- Passes the push of a divider's adjusting nut to a swivelling post on one leg, and keeps the nut's wheel away from that leg.
- Datum: the post's axis, measured outward along the M5 screw on which the part slides.
- The post is 10 mm across. Its 5.2 mm bore has a 90 degree countersink, 7.5 mm wide at 5 mm from the datum.
- The nut bears with a flat hub face, 9 mm across with a 6 mm countersink. Its 18 mm wheel begins 4.5 mm behind that face.
- The leg's face lies 6 mm below the screw's axis. With the legs wide open, the leg's edge reaches 9.9 mm from the datum beneath the wheel.
- Push: about 70 N in use, about 380 N when forced.
- 50,000 a year, loose on the screw, lightly oiled.

With the hub straight against the post, the wheel would begin at 5 + 4.5 = 9.5 mm and catch the leg's edge at 9.9 mm. So a spacer is needed, and I make it 6.5 mm long. Its nose sinks 0.75 mm into the countersink, which puts the wheel 15.25 mm out, over 5 mm clear of the leg.

The nose is a 45 degree cone that matches the seat and centres the sleeve on the post's bore. It ends at 6 mm diameter, leaving a 0.4 mm land round the 5.2 mm bore instead of a knife edge. The outside is 9 mm, the same as the hub, and passes 1.5 mm above the leg's face.

A short plain ring like this is upset, hollowed and pierced in the header from C10C wire, with no bar turned to chips. It is then tumbled and blackened.

The part in OpenSCAD (millimetres):

```openscad
// Thrust sleeve: z = 0 at the nose's end, 4.25 mm out from the post's axis, and +z points outward to the nut.

$fn = 96;

clear_d = 5.2;
sleeve_d = 9;
sleeve_l = 6.5;
nose_d = 6;
nose_l = (sleeve_d - nose_d) / 2;
edge = 0.3;
eps = 0.01;

module thrust_sleeve() {
    difference() {
        rotate_extrude()
            polygon([
                [0, 0],
                [nose_d / 2, 0],
                [sleeve_d / 2, nose_l],
                [sleeve_d / 2, sleeve_l - edge],
                [sleeve_d / 2 - edge, sleeve_l],
                [0, sleeve_l]
            ]);
        translate([0, 0, -eps])
            cylinder(d = clear_d, h = sleeve_l + 2 * eps);
    }
}

thrust_sleeve();
```
